A travelling gantry's beam rests at each end on two legs, one behind the other, on a wheeled truck. Design the front leg of one pair. Datum: the middle of its foot; y points to the rear leg, z up.

- The truck is 200 mm wide, with 12 mm side plates flush with its edges. The cap under the beam lies at z = 610.
- The rear leg's front face is at y = 100.
- Load: 35 kN downwards, emergency stop included.
- A cable bracket may be bolted to the outer side. Two of its M12 bolts fall on this leg, at y = 67, z = 113 and 209.
- Cables come down inside from the beam and on into the truck. An air hose enters through the outer side at y = 0, z = 310, where a 44 mm opening is needed, and runs up into the beam.
- An M12 lifting eye goes into the inner side at z = 475.
- Indoors, metal dust. 12 a year.

The leg must carry load, hide cables and take threads, so a hollow section does all three. I choose a hot-finished 200 × 200 × 12 mm S235 tube, sawn to 610 mm, then drilled and tapped in a jig. It is welded to truck and cap.

At 200 mm wide with 12 mm walls, two of its walls stand directly over the truck's side plates, so the load passes straight down and does not bend the truck's top. Its back just meets the rear leg.

Strength does not set the wall. At the 44 mm port about 8,100 mm² remain, and 35,000 / 8,100 gives 4.3 N/mm². The threads do: 12 mm gives an M12 bolt one diameter of engagement, so the bracket and the lifting eye need no nuts inside a tube that is closed after welding.

The bracket's threads reach y = 73 and need a flat face. A cold-formed tube with this wall has outer corners of 29 to 43 mm, so its flat ends between y = 71 and 57. The order must therefore say hot-finished, with outer corners of 24 mm at most, as drawn: the flat then runs to y = 76.

The part in build123d (millimetres):

```python
"""Near front leg."""

from build123d import *

WAY_D = 44


def grid(us, vs):
    return [(u, v) for u in us for v in vs]


TRUCK_TOP = 395
LEG, LEG_WALL, LEG_YS, LEG_TOP = 200, 12, (145, 345), 1005
FRONT_PORT_Z = 705
LEG_PLUG_Z = 870
TOW_BOLTS = grid((212, 400), (508, 604))  # the cable bracket spans both legs: two bolts on this one, two on the rear one
DOWN = (Align.CENTER, Align.CENTER, Align.MAX)
WAYS = {"+x": (1, 0, 0), "-x": (-1, 0, 0), "+y": (0, 1, 0), "-y": (0, -1, 0), "+z": (0, 0, 1), "-z": (0, 0, -1)}


def on(face, level, points):
    """Places on the face that looks that way, with z pointing out of it. Points give the other two coordinates."""
    k = "xyz".index(face[1])
    return [Location(Plane((*p[:k], level, *p[k:]), x_dir=(0, 1, 0) if k == 0 else (1, 0, 0), z_dir=WAYS[face])) for p in points]


def holes(places, d, depth):
    with Locations(*places):
        Cylinder(d / 2, depth, align=DOWN, mode=Mode.SUBTRACT)


def hollow(plane, w, h, wall):
    """A rectangular hollow section, its corner radii drawn as twice the wall outside and once the wall inside."""
    with BuildSketch(plane) as section:
        RectangleRounded(w, h, 2 * wall)
        RectangleRounded(w - 2 * wall, h - 2 * wall, wall, mode=Mode.SUBTRACT)
    return section.sketch


s = 1
s = s
y = LEG_YS[0]
bolts = TOW_BOLTS
ports = [FRONT_PORT_Z]
port_d = WAY_D

outside = lambda points: on("+x" if s > 0 else "-x", s * LEG / 2, [(u - y, z - TRUCK_TOP) for u, z in points if abs(u - y) < LEG / 2])
with BuildPart() as part:
    extrude(hollow(Plane.XY, LEG, LEG, LEG_WALL), amount=LEG_TOP - TRUCK_TOP)
    holes(outside(bolts), 12, LEG_WALL)
    holes(outside(grid([y], ports)), port_d, LEG_WALL)
    holes(on("-x" if s > 0 else "+x", -s * LEG / 2, [(0, LEG_PLUG_Z - TRUCK_TOP)]), 12, LEG_WALL)  # for a lifting eye

result = part.part
```
